A dummy camera on a model rover is a sandwich: a 3 mm thick middle plate, 12.5 mm long and 9.3 mm high, with one of these pieces on each side.

Two crossbars run through the sandwich and hold it together, each about 3 x 3 mm in section and 9 mm long. Measured from the lens axis at the front face, the first lies on the axis with its front 0.6 mm behind the face. It carries the lens, which people will pull at. The second is 3.08 mm wide from front to rear, and is centred 6.2 mm back and 2.7 mm up. The middle plate's top edge is 4.8 mm above the axis and its bottom edge 4.5 mm below.

The side pieces slide on from the sides by hand, and must stay on without glue when the model is turned over. Forces are a newton or so. 20,000 a year.

The piece continues the middle plate's outline, 12.5 x 9.3 mm, so the sandwich looks like one block. It is laser-cut from 3 mm birch plywood.

Each crossbar gets a pocket. The front one is 2.92 mm high and squeezes the 3 mm bar; the rear one is 3 x 3 mm and squeezes the 3.08 mm width of its bar. A closed pocket this close to the edge could crack as the bar goes in. Both are therefore open to the nearest edge, through a mouth of only 2.2 mm. The lips beside the mouth stand 0.6 mm deep in front of the bar and hold the lens against a forward pull.

Slits 0.2 mm wide run in beside the pockets, two at the front and one at the top. They leave fingers about 1.2 mm thick that spring and keep their grip. Apart from the lips, the thinnest wood is 1.1 mm, between the two pockets.

CAD program (CadQuery, mm):

```python
"""Camera cheek."""

import cadquery as cq

T = 3
GRIP = 0.08  # a tab is so much wider than its mortise
LEAD_IN = 0.4
SPLIT = 0.2  # the slit that lets a lip spring
SIDES = (1, -1)  # above and below the lens axis
CAMERA_KEY = 6.2
CAMERA_TOP = 4.8
CAMERA_LIP = 0.6


def camera_body(mouth):
    """Drawn from the lens axis at the front face; the lips of its notches keep the two crossbars in."""
    return (
        cq.Sketch()
        .polygon([(0, -4.5), (12.5, -4.5), (12.5, CAMERA_TOP), (0, CAMERA_TOP), (0, -4.5)])
        .push([(CAMERA_LIP + T / 2, 0)])
        .rect(T, T - GRIP, mode="s")
        .reset()
        .push([(0, 0)])
        .rect(T, mouth, mode="s")
        .reset()
        .push([(CAMERA_KEY, CAMERA_TOP - CAMERA_LIP - T / 2)])
        .rect(T, T, mode="s")
        .reset()
        .push([(CAMERA_KEY, CAMERA_TOP)])
        .rect(T - 2 * LEAD_IN, T, mode="s")
        .reset()
    )


profile = (
    camera_body(T - 2 * LEAD_IN)
    # slits let the lips spring
    .push([(0, way * 2.8) for way in SIDES])
    .rect(2 * T, SPLIT, mode="s")
    .reset()
    .push([(CAMERA_KEY + 2.8, CAMERA_TOP)])
    .rect(SPLIT, 2 * T, mode="s")
    .reset()
)

cheek = cq.Workplane("XY").placeSketch(profile).extrude(T / 2, both=True)

result = cheek
```
